Blue light strips run up the edges of a delivery robot's aluminium uprights, and each needs a lens that hides the LEDs; 2400 are needed a year. The lens goes into a groove from its end. The groove is 738 long, 9 deep from the upright's edge and 13 wide, with lips 2 thick that narrow its mouth to 10.8; a steel plate closes its foot. On its floor lies a strip 8 wide with LEDs 5 wide and 2.2 high, 32 apart, and at its lower end a connector 6 wide and 5.5 high. Totes and trolleys brush past, the shop may warm by 30 degrees, and the lens must not stand proud.

A constant section this long is extruded and sawn. I choose opal polycarbonate, since it takes knocks from totes that would crack acrylic.

The section is a hollow channel. Its front is 10 wide and passes the mouth with 0.4 at each side, ending 0.5 inside the upright's edge. Two legs, 12.2 across, catch behind the lips and reach down to 0.4 above the groove's floor, so the lens can't tip. The strip lies between them, with 10 mm of room.

The legs have 0.3 of play behind the lips, so a front only 0.2 inside the upright's edge could move out until it stood 0.1 proud. From 0.5 inside, the front stays 0.2 inside the edge even with the legs against the lips.

The front wall is 1.2 thick, and its inside lies 5.1 above the LEDs and 1.8 above the connector. With LEDs 32 apart, that softens the points but won't blend them into an even line.

The length is 736.5. Over 30 degrees polycarbonate grows 0.9 mm more than the aluminium, and the 1.5 mm left at the top takes that.

CAD program (FreeCAD, mm):

```python
"""Diffuser."""

import FreeCAD as App
import Part
from FreeCAD import Vector

DECK_PLATE_Z = 273
DECK_PLATE_T = 6
DECK_SEAT = DECK_PLATE_Z + DECK_PLATE_T
FOOT_T = 4
COLUMN_TOP = 1021
COLUMN_Z = DECK_SEAT + FOOT_T
COLUMN_H = COLUMN_TOP - COLUMN_Z
LIGHT_W = 10
GROOVE_W, GROOVE_D, GROOVE_LIP = 13, 9, 2
DIFFUSER_L = COLUMN_H - 1.5  # a dab of silicone holds its foot, and it grows upward when warm


def diffuser_section():
    """x runs outward from the groove's floor. The front stays inside the column's edge even with the legs against the lips."""
    back, legs, face = GROOVE_D - GROOVE_LIP - 0.3, GROOVE_W / 2 - 0.4, LIGHT_W / 2
    half = [(GROOVE_D - 1.7, face - 1.2), (back - 1.2, face - 1.2), (back - 1.2, face), (0.4, face), (0.4, legs), (back, legs), (back, face), (GROOVE_D - 0.5, face)]
    points = [Vector(x, -y, 0) for x, y in half] + [Vector(x, y, 0) for x, y in reversed(half)]
    return Part.Face(Part.makePolygon(points + points[:1]))


diffuser = diffuser_section().extrude(Vector(0, 0, DIFFUSER_L))
front = diffuser.BoundBox.XMax
corners = [e for e in diffuser.Edges if abs(e.CenterOfMass.x - front) < 0.01 and abs(e.Length - DIFFUSER_L) < 0.01]
diffuser = diffuser.makeFillet(1, corners)

result = diffuser
Part.show(result)
```
